Design the front plate of a 1.5 kg combat robot. It takes blows from spinning weapons and ties the frame together. Two a year.

Datum: middle of its lower front edge, 2.5 mm above the floor; x sideways, v up the face, which leans back 18°.

- Four rails, 9.5 thick, end square against its back at x ±32.75 and ±63.25. They have M4 threads at v 15 and 48.5 (inner), 17 and 42.5 (outer).
- Each inner rail has a key 2.5 high, v 22.5 to 41.5 at its root.
- Wing tabs 3 thick lie against the outer rails: x 57 to 74, v 10 to 50.
- Forks 11.5 wide pass at x ±48, their tops 14.3 above the floor. They pivot 36 behind the datum, 12 above the floor, and must stop about 8° up.
- The weapon arm's sides, x ±18 to ±26.2, come to rest at v 53.5 and then press with up to 270 N.
- Shield the lower front of the arm's gear: radius 26, x 2.5 to 15.5, centre 56.5 back and 73 above the floor.

The plate must absorb blows without cracking and hold four rails in line. I rout it from 9.5 mm HDPE, which dents rather than shatters and needs no tooling.

It is 136 wide, flush with the outer rails, and 68 high in the middle to cover most of the gear's lower front. A square lower edge would put its back corner 9.5 × sin 18° = 2.9 mm below the lip, which is under the floor. So I bevel it by 30°, leaving a 0.5 mm land in front.

Two slots, 12.1 wide and 19 high, guide the forks and stop them. Two notches with their floors at v 53.5 receive the arm. The arm's thin plates land on the notches' back edge and will mark it.

Grooves 2.7 deep take the rails' keys, so that sideways blows don't rest on the screws alone. Blows up the face do, as the grooves are 2 mm longer than the keys at each end. Recesses 3 deep take the wing tabs. Eight countersunk M4 holes keep the heads flush.

CAD program (CadQuery, mm):

```python
"""Plough."""

from math import radians, tan
import cadquery as cq

SHEET = 9.5
INNER_IN, OUTER_OUT = 28, 68
INNER_OUT, OUTER_IN = INNER_IN + SHEET, OUTER_OUT - SHEET
INNER_MID, OUTER_MID = INNER_IN + SHEET / 2, OUTER_OUT - SHEET / 2
BAY_MID = (INNER_OUT + OUTER_IN) / 2
CORNER_R = 2
FIT = 0.2
TENON_V, TENON_H = (25, 39), 2.5  # the inner rails' keys into the plough
M4_CLEAR = 4.3
M4_HEAD = 7.5
PLOUGH_SIDE_V, PLOUGH_CROWN, PLOUGH_NOTCH_V, PLOUGH_TAB_V = 61, [(48, 65), (27.5, 66.5)], 53.5, 68
NOTCH_X, TAB_X = (13.5, 27), 10
PLOUGH_SCREWS = [(INNER_MID, 15), (INNER_MID, 48.5), (OUTER_MID, 17), (OUTER_MID, 42.5)]
SLOT_W, SLOT_V = 12.1, 19
LIP_LAND, LIP_BEVEL = 0.5, 30
WING_TAB_X, WING_TAB_V, WING_TAB_T = 57, (10, 50), 3


def rounded(corners, radius=0):
    """A polygon. A third number at a corner is its own radius."""
    points = [c[:2] for c in corners]
    s = cq.Sketch().polygon(points + points[:1])
    for c in corners:
        if r := (c[2] if len(c) > 2 else radius):
            s = s.reset().vertices(cq.selectors.NearestToPointSelector((c[0], c[1], 0))).fillet(r)
    return s.reset()


def oblong(u, v, radius=0):
    return rounded([(u[0], v[0]), (u[1], v[0]), (u[1], v[1]), (u[0], v[1])], radius)


def plough_outline():
    """The half at +x."""
    slot, (crown, peak) = (BAY_MID - SLOT_W / 2, BAY_MID + SLOT_W / 2), PLOUGH_CROWN
    return rounded([(0, 0), (slot[0], 0), (slot[0], SLOT_V, 1.7), (slot[1], SLOT_V, 1.7), (slot[1], 0), (OUTER_OUT, 0), (OUTER_OUT, PLOUGH_SIDE_V), (*crown, 120), (*peak, 1),
                    (NOTCH_X[1], PLOUGH_NOTCH_V, CORNER_R), (NOTCH_X[0], PLOUGH_NOTCH_V, CORNER_R), (TAB_X, PLOUGH_TAB_V, 3), (0, PLOUGH_TAB_V)])


def plough_groove():
    return oblong((INNER_IN - FIT, INNER_OUT + FIT), (TENON_V[0] - 4.5, TENON_V[1] + 4.5), CORNER_R)


def plough_recess():
    return oblong((WING_TAB_X - FIT, OUTER_OUT + 5), (WING_TAB_V[0] - FIT, WING_TAB_V[1] + FIT), 3)


def on_back(sketch, height):
    return cq.Workplane("XY", origin=(0, 0, -SHEET)).placeSketch(sketch).extrude(height)


bevel = [(0, -LIP_LAND), (0, -SHEET), ((SHEET - LIP_LAND) * tan(radians(LIP_BEVEL)), -SHEET)]

result = (
    on_back(plough_outline(), SHEET)
    .cut(on_back(plough_groove(), TENON_H + FIT))
    .cut(on_back(plough_recess(), WING_TAB_T))
    .cut(cq.Workplane("YZ").polyline(bevel).close().extrude(OUTER_OUT))
    .faces(">Z")
    .workplane(origin=(0, 0, 0))
    .pushPoints(PLOUGH_SCREWS)
    .cskHole(M4_CLEAR, M4_HEAD, 90)
    .mirror("YZ", union=True)
)
```
